This part is the body of a plug-in fan module, and carries all its other parts. Datum: x from the middle, y back from the front face, z up from the underside, in mm.
- Envelope 88 x 45, with the sleeve ending at y 201; 40,000 a year.
- Cover: 0.76 sheet. Its top starts at y 19.7, and its sides, outside the side walls, at y 22.3, with round lugs of radius 4.7 at y 19.4, z 37, each held by a 3 mm rivet at its centre. A tab 7.4 wide at x -20.4 goes down through the top at y 18 and hooks under it.
- Two 40 mm fans blow forward through the face, at x ±20.5, z 22.5.
- Vent frame, 82.4 x 41.2: stops at y 22, pushed forward by 50 N.
- Inlet guard: its rear face stops at y 91.2. It has an ear at each side, z 34 to 38.5, and a tab 7 wide at the middle of its lower edge.
- Latch strip under the top: 3 mm rivets at x 30.4 and 37.8, y 9.1. Its teeth rise at x ±8.2, y 5.5 to 12.9, and take 150 N backward. Its tongue, 16.5 wide, comes out through the middle of the face, just under the top, and goes down 3.3 there to release.
- Handle, pulled with 150 N: M3 at (x 20.1, z 5.8) and (34.9, 39.2).
- Board, 4 above the underside: M3 at x ±35, y 109.5 and 184.
- Lamp bezel: 2 mm pegs at x -39.2 and -31.2, z 11.2. Its 3 mm lamps, at x -39 and -31.4, z 6.2, bear on the face with their 3.8 flanges.
- 3 mm rivets through both side walls: cover at y 46, z 8; inlet guard at y 99, z 20.5; air ramp, which plugs into the sleeve's end, at y 194, z 20.5.
- Cable ties, 2.5 wide, hold the leads to the side walls at y 113, z 30.

The part is a long channel with a stiff front, so I fold it from one sheet of 0.76 galvanised steel. A progressive die makes it as an open channel, and a brake folds up the face last.

The long walls stand 84.7 apart inside. That leaves room for the cover's sheet and 0.15 of play within 88.

At the front, the face, cheeks and top flange close into a box. The flange's ends turn down inside the cheeks and are riveted there. They also reach back under the cover's lugs, which tie this box to the sleeve.

Lips on the cheeks and two tabs from the flange stop the vent frame at y 22. Slits in walls and floor hold the guard.

Each latch slot ends 0.3 behind its tooth, so the sheet backs the tooth under load. A post in the face's notch limits the latch's travel.

The grilles have six sectors out to radius 18.3. Their 1.7 spokes are over twice the sheet's thickness, as punching asks. Threads come from flared bushes, since the sheet is too thin to tap.

The model, in FreeCAD:

```python
"""Tray."""

import FreeCAD as App
import Part
from FreeCAD import Vector
from math import radians, tan

WIDTH = 88
HEIGHT = 45
SLEEVE = 201
T = 0.76  # sheet, and the inside radius of its bends
PLAY = 0.15  # a side, between sheets that nest
OUTER, INNER, MID = WIDTH / 2, WIDTH / 2 - 2 * T - PLAY, HEIGHT / 2
FACE = OUTER - 1  # half width of the grille face
RELIEF = 2.3  # at the ends of bends
SEAM, SEAM_GAP = 19.4, 0.3
STOP_Y, STOP_W, STOP_Z = 22, 3.7, (15, 30)  # lips that the vent frame bears on
EAR_Z = 29  # the top flange's ends reach down so far inside the cheeks
WALL_Y, WALL_H = 26, 43.9  # the cover's bends seat on the walls
TAB_W, TRAY_TAB_X, COVER_TAB_X, COVER_TAB_Y = 7.4, 33.7, -20.4, 18
TAB_DROP = 2.7
TIE_Y, TIE_Z, BRIDGE_L, BRIDGE_W, BRIDGE_H = 113, 30, 12, 2.5, 2.1  # a bridge in each wall takes a cable tie
GRILLE_X, GRILLE_R, HUB_R, SPOKE, SILL = 21.7, 18.3, 4.15, 1.7, 4.2
SPIGOT = 4.2
SPIGOT_FLARE = 5.2
SINK_D = 5.7
SINK_HOLE = 3.9
SINK_CONE = 120
UNDER_HOLE = 3.3  # in the inner parts, for the scatter of their bends
LATCH_RIVETS = [(30.4, 9.1), (37.8, 9.1)]  # x, y
SEAM_RIVET, LUG_R = (SEAM, 37), 4.7  # y, z; a lug of each side of the cover is riveted to the flange's ear, and ties the front to the sleeve
CHEEK_RIVET, WALL_RIVET, GUARD_RIVET, RAMP_RIVET = (9.5, SEAM_RIVET[1]), (46, 8), (99, 20.5), (194, 20.5)  # y, z
SPRING_T = 0.8
SPRING_Z = HEIGHT - T - SPRING_T / 2
TOOTH_Y = (5.5, 12.9)
SLOT_X, SLOT_W, SLOT_Y = 7.95, 2.3, (TOOTH_Y[0] - 0.8, TOOTH_Y[1] + 0.3)
NOTCH_W, NOTCH_Y = 20.6, 1.8
NOTCH_Z, REST_W, REST_GAP = 34, 5, 3.3  # a post on the notch's sill stops the tongue
PEG_HOLE = 2.2
HANDLE_X = 27.5
SLANT = 24
POST_H = 11.4
BORE_Z = 16.7
LEAN = tan(radians(SLANT))
BORES = [(s * BORE_Z * LEAN, s * BORE_Z) for s in (-1, 1)]
HANDLE_SCREWS = [(HANDLE_X + x, MID + z) for x, z in BORES]
BEZEL_X = -35.2
BEZEL_Z = 8
LAMPS = [(-3.8, -1.8), (3.8, -1.8)]
BEZEL_PEGS = [(-4, 3.2), (4, 3.2)]
LAMP_SLOT = (12.4, 2.4)  # bears the flanges; open to the grille, so that the lamps go in with their sleeved lead and plug
FRAME_L = 8
FAN_L = 56
MOUNT_T = 1.3
BEAD_H = 1.2
SQUEEZE = 0.3
VENT_Y = STOP_Y + FRAME_L
FAN_Y = VENT_Y + MOUNT_T + BEAD_H - SQUEEZE  # the fans' outlet
GUARD_Y = 2 * FAN_Y + FAN_L - VENT_Y
GUARD_TAB = 7
GUARD_EAR = (11.5, 16)
GUARD_SLIT = 1
BOARD_Y = 183
BOARD_SCREWS = [(x, y) for x in (-35, 35) for y in (-73.5, 1)]


def bent(corners, along):
    """Sheet with square bends, from the corners of its section's middle line."""
    normal = Vector(along).normalize()
    first = (corners[1] - corners[0]).normalize()
    end = corners[0] - normal.cross(first) * (T / 2)
    setback = T + T / 2
    edges = []
    for line in (corners, corners[::-1]):  # along one side of the sheet, and back along the other
        legs = [(b - a).normalize() for a, b in zip(line, line[1:])]
        sides = [normal.cross(leg) * (T / 2) for leg in legs]
        start = line[0] + sides[0]
        edges.append(Part.LineSegment(end, start))
        end = start
        for i, corner in enumerate(line[1:-1]):
            into, out = legs[i], legs[i + 1]
            centre = corner + (out - into) * setback
            start = corner - into * setback + sides[i]
            finish = corner + out * setback + sides[i + 1]
            middle = centre - (out - into).normalize() * start.distanceToPoint(centre)
            edges.append(Part.LineSegment(end, start))
            edges.append(Part.Arc(start, middle, finish))
            end = finish
        finish = line[-1] + sides[-1]
        edges.append(Part.LineSegment(end, finish))
        end = finish
    return Part.Face(Part.Wire([edge.toShape() for edge in edges])).extrude(along)


def between(x0, x1, y0, y1, z0, z1):
    """A box by its six sides."""
    corner = Vector(min(x0, x1), min(y0, y1), min(z0, z1))
    return Part.makeBox(abs(x1 - x0), abs(y1 - y0), abs(z1 - z0), corner)


def prism(points, along):
    return Part.Face(Part.makePolygon(points + points[:1])).extrude(along)


def rounded(box, radius):
    """The box with its upright edges rounded."""
    upright = [e for e in box.Edges if abs(e.tangentAt(e.FirstParameter).z) > 0.9]
    return box.makeFillet(radius, upright)


def slot(centre, reach, side, along):
    """Reach goes from the centre to that of an end's arc, side from there to the slot's edge."""
    a, b = centre - reach, centre + reach
    tip = Vector(reach).normalize() * side.Length
    edges = [
        Part.LineSegment(a + side, b + side),
        Part.Arc(b + side, b + tip, b - side),
        Part.LineSegment(b - side, a - side),
        Part.Arc(a - side, a - tip, a + side),
    ]
    return Part.Face(Part.Wire([edge.toShape() for edge in edges])).extrude(along)


def sunk(point, down, hole, sink, angle):
    """A countersunk hole through one sheet."""
    cone_h = sink / 2 / tan(radians(angle / 2))
    return Part.makeCylinder(hole / 2, T, point, down).fuse(Part.makeCone(sink / 2, 0, cone_h, point, down))


def lug(x, play):
    """Seen from the side: round the seam rivet, and back to the cover's side."""
    y, z = SEAM_RIVET
    r = LUG_R + play
    arc = Part.Arc(Vector(x, y, z - r), Vector(x, y - r, z), Vector(x, y, z + r)).toShape()
    back = Part.makePolygon(
        [Vector(x, y, z + r), Vector(x, y + LUG_R, z + r), Vector(x, y + LUG_R, z - r), Vector(x, y, z - r)]
    )
    return Part.Face(Part.Wire([arc] + back.Edges)).extrude(Vector(T, 0, 0))


def bridges(x):
    """Trapezoids that stand inwards from x, one at each wall."""
    half = BRIDGE_L / 2
    outline = [(x, -half), (x, half), (x - BRIDGE_H, half - BRIDGE_H), (x - BRIDGE_H, BRIDGE_H - half)]
    bridge = prism([Vector(u, TIE_Y + v, TIE_Z - BRIDGE_W / 2) for u, v in outline], Vector(0, 0, BRIDGE_W))
    return bridge.fuse(bridge.mirror(Vector(0, 0, 0), Vector(1, 0, 0)))


def disc(x, z, r):
    """Through the grille face."""
    return Part.makeCylinder(r, T, Vector(x, 0, z), Vector(0, 1, 0))


def grille():
    """Six sectors round an open hub."""
    openings = disc(0, 0, GRILLE_R).cut(disc(0, 0, HUB_R + SPOKE))
    spoke = between(-1.5 * GRILLE_R, 1.5 * GRILLE_R, 0, T, -SPOKE / 2, SPOKE / 2)
    for angle in (0, 60, 120):
        openings = openings.cut(spoke.rotated(Vector(0, 0, 0), Vector(0, 1, 0), angle))
    return openings.fuse(disc(0, 0, HUB_R))


def face_openings():
    openings = between(-12.6, 12.6, 0, T, SILL, MID - SPOKE / 2)
    openings = openings.fuse(between(-NOTCH_W / 2, NOTCH_W / 2, 0, T, MID + SPOKE / 2, NOTCH_Z))
    for x in (-GRILLE_X, GRILLE_X):
        openings = openings.cut(disc(x, MID, GRILLE_R + SPOKE))
        openings = openings.fuse(grille().translated(Vector(x, 0, MID)))
    openings = openings.cut(between(-NOTCH_W / 2 - SPOKE, NOTCH_W / 2 + SPOKE, 0, T, NOTCH_Z - SPOKE, HEIGHT))
    # land for the bezel
    openings = openings.cut(between(-OUTER, BEZEL_X + 9.4, 0, T, 0, BEZEL_Z + 7))
    # lands for the handle
    openings = openings.cut(between(HANDLE_X - 0.5, OUTER, 0, T, HEIGHT - POST_H - 0.8, HEIGHT))
    land_h = POST_H + 0.5
    foot, head = MID * tan(radians(30)), (MID - land_h) * tan(radians(30))
    land = [(GRILLE_X - foot, 0), (GRILLE_X + foot, 0), (GRILLE_X + head, land_h), (GRILLE_X - head, land_h)]
    openings = openings.cut(prism([Vector(x, 0, z) for x, z in land], Vector(0, T, 0)))
    lamp_z = BEZEL_Z + LAMPS[0][1]
    length, width = LAMP_SLOT
    openings = openings.fuse(
        slot(
            Vector(BEZEL_X, 0, lamp_z),
            Vector((length - width) / 2, 0, 0),
            Vector(0, 0, width / 2),
            Vector(0, T, 0),
        )
    )
    openings = openings.fuse(between(BEZEL_X - width / 2, BEZEL_X + width / 2, 0, T, lamp_z, lamp_z + 10))
    for x, z in BEZEL_PEGS:
        openings = openings.fuse(disc(BEZEL_X + x, BEZEL_Z + z, PEG_HOLE / 2))
    return openings


m, top = T / 2, HEIGHT - T / 2

# floor with the long walls, set in by one sheet for the cover's lap
section = [(-INNER - m, WALL_H), (-INNER - m, m), (INNER + m, m), (INNER + m, WALL_H)]
tray = bent([Vector(x, WALL_Y, z) for x, z in section], Vector(0, SLEEVE - WALL_Y, 0))
tray = tray.fuse(between(1.5 - INNER, INNER - 1.5, RELIEF, SLEEVE, 0, T))

# slits for the guard's ears and tab, and bridges for the cable ties
slit_y = GUARD_Y + T - GUARD_SLIT / 2
slit_h = WALL_H - MID - GUARD_EAR[0] + PLAY
slit_y0, slit_y1 = slit_y - GUARD_SLIT / 2, slit_y + GUARD_SLIT / 2
tray = tray.cut(between(-OUTER, OUTER, slit_y0, slit_y1, WALL_H - slit_h, WALL_H + slit_h))
lead_in = [(1.5, 0), (0, 1.5), (-1.5, 0), (0, -1.5)]
tray = tray.cut(prism([Vector(-OUTER, slit_y + y, WALL_H + z) for y, z in lead_in], Vector(2 * OUTER, 0, 0)))
tray = tray.cut(between(-GUARD_TAB / 2 - PLAY, GUARD_TAB / 2 + PLAY, slit_y0, slit_y1, 0, T))
tray = tray.fuse(bridges(INNER)).cut(bridges(INNER + T))

# cheeks, each with a lip for the vent frame
section = [(m - OUTER, HEIGHT), (m - OUTER, m), (OUTER - m, m), (OUTER - m, HEIGHT)]
tray = tray.fuse(bent([Vector(x, RELIEF, z) for x, z in section], Vector(0, STOP_Y - 2 * T - RELIEF, 0)))
for s in (-1, 1):
    edge = between(s * OUTER, s * (OUTER - T), 0, RELIEF, RELIEF, HEIGHT)
    section = [(s * (OUTER - m), SEAM), (s * (OUTER - m), STOP_Y - m), (s * (OUTER - STOP_W), STOP_Y - m)]
    lip = bent([Vector(x, y, STOP_Z[0]) for x, y in section], Vector(0, 0, STOP_Z[1] - STOP_Z[0]))
    tray = tray.fuse(edge).fuse(lip)

# grille face and top flange, relieved at the corners
section = [(RELIEF, m), (m, m), (m, top), (SEAM, top)]
tray = tray.fuse(bent([Vector(T - INNER, y, z) for y, z in section], Vector(2 * (INNER - T), 0, 0)))
tray = tray.fuse(between(-FACE, FACE, 0, T, RELIEF, HEIGHT - RELIEF))
# the punch for the lower bend passes between the lips
for s in (-1, 1):
    tray = tray.cut(between(s * (OUTER - STOP_W - SEAM_GAP), s * (OUTER + 1), -RELIEF, RELIEF, 0, RELIEF))

# the flange's ends turn down inside the cheeks and are riveted to them
section = [(-INNER - m, EAR_Z), (-INNER - m, top), (INNER + m, top), (INNER + m, EAR_Z)]
tray = tray.fuse(bent([Vector(x, RELIEF, z) for x, z in section], Vector(0, SEAM - RELIEF, 0)))

# the cheeks are notched for the cover's lugs, and the ears reach back under them
for x in (-OUTER, OUTER - T):
    tray = tray.cut(lug(x, SEAM_GAP))
for x in (-INNER - T, INNER):
    tray = tray.fuse(Part.makeCylinder(LUG_R, T, Vector(x, *SEAM_RIVET), Vector(1, 0, 0)))
for x in (T - INNER, INNER - T):
    tray = tray.cut(rounded(between(x - 0.75, x + 0.75, -RELIEF, RELIEF, HEIGHT - RELIEF, HEIGHT), 0.7))
tray = tray.cut(face_openings())
rest = SPRING_Z - SPRING_T / 2 - REST_GAP
notch = [
    (-NOTCH_W / 2, NOTCH_Z),
    (-NOTCH_W / 2 + 1, NOTCH_Z),
    (-REST_W / 2, rest),
    (REST_W / 2, rest),
    (NOTCH_W / 2 - 1, NOTCH_Z),
    (NOTCH_W / 2, NOTCH_Z),
    (NOTCH_W / 2, HEIGHT),
    (-NOTCH_W / 2, HEIGHT),
]
tray = tray.cut(prism([Vector(x, 0, z) for x, z in notch], Vector(0, NOTCH_Y, 0)))

# seam: two tabs turned down, a notch for the cover's tab; slots for the teeth
section = [(SEAM, top), (STOP_Y - m, top), (STOP_Y - m, HEIGHT - TAB_DROP)]
for s in (-1, 1):
    tab = bent([Vector(s * TRAY_TAB_X - TAB_W / 2, y, z) for y, z in section], Vector(TAB_W, 0, 0))
    tray = tray.fuse(tab)
for s in (-1, 1):
    for k in (-1, 1):
        centre = Vector(s * TRAY_TAB_X + k * (TAB_W / 2 + 0.6), SEAM, HEIGHT - T)
        tray = tray.cut(slot(centre, Vector(0, 0.8, 0), Vector(0.6, 0, 0), Vector(0, 0, T)))
notch_w, notch_l = TAB_W / 2 + SEAM_GAP, SEAM - COVER_TAB_Y + SEAM_GAP
tray = tray.cut(
    between(COVER_TAB_X - notch_w, COVER_TAB_X + notch_w, SEAM - notch_l, SEAM + notch_l, HEIGHT - T, HEIGHT)
)
for x in (-SLOT_X, SLOT_X):
    tray = tray.cut(rounded(between(x - SLOT_W / 2, x + SLOT_W / 2, *SLOT_Y, HEIGHT - T, HEIGHT), 0.4))

# rivets
for x, y in LATCH_RIVETS:
    tray = tray.cut(sunk(Vector(x, y, HEIGHT), Vector(0, 0, -1), SINK_HOLE, SINK_D, SINK_CONE))
for s in (-1, 1):
    tray = tray.cut(sunk(Vector(s * OUTER, *CHEEK_RIVET), Vector(-s, 0, 0), SINK_HOLE, SINK_D, SINK_CONE))
for y, z in (CHEEK_RIVET, SEAM_RIVET, WALL_RIVET, GUARD_RIVET, RAMP_RIVET):
    tray = tray.cut(Part.makeCylinder(UNDER_HOLE / 2, 2 * OUTER, Vector(-OUTER, y, z), Vector(1, 0, 0)))

# flared holes for the bushes of the board and the handle
for x, y in BOARD_SCREWS:
    tray = tray.cut(sunk(Vector(x, BOARD_Y + y, 0), Vector(0, 0, 1), SPIGOT, SPIGOT_FLARE, 90))
for x, z in HANDLE_SCREWS:
    tray = tray.cut(sunk(Vector(x, 0, z), Vector(0, 1, 0), SPIGOT, SPIGOT_FLARE, 90))

result = tray.removeSplitter()
Part.show(result)
```
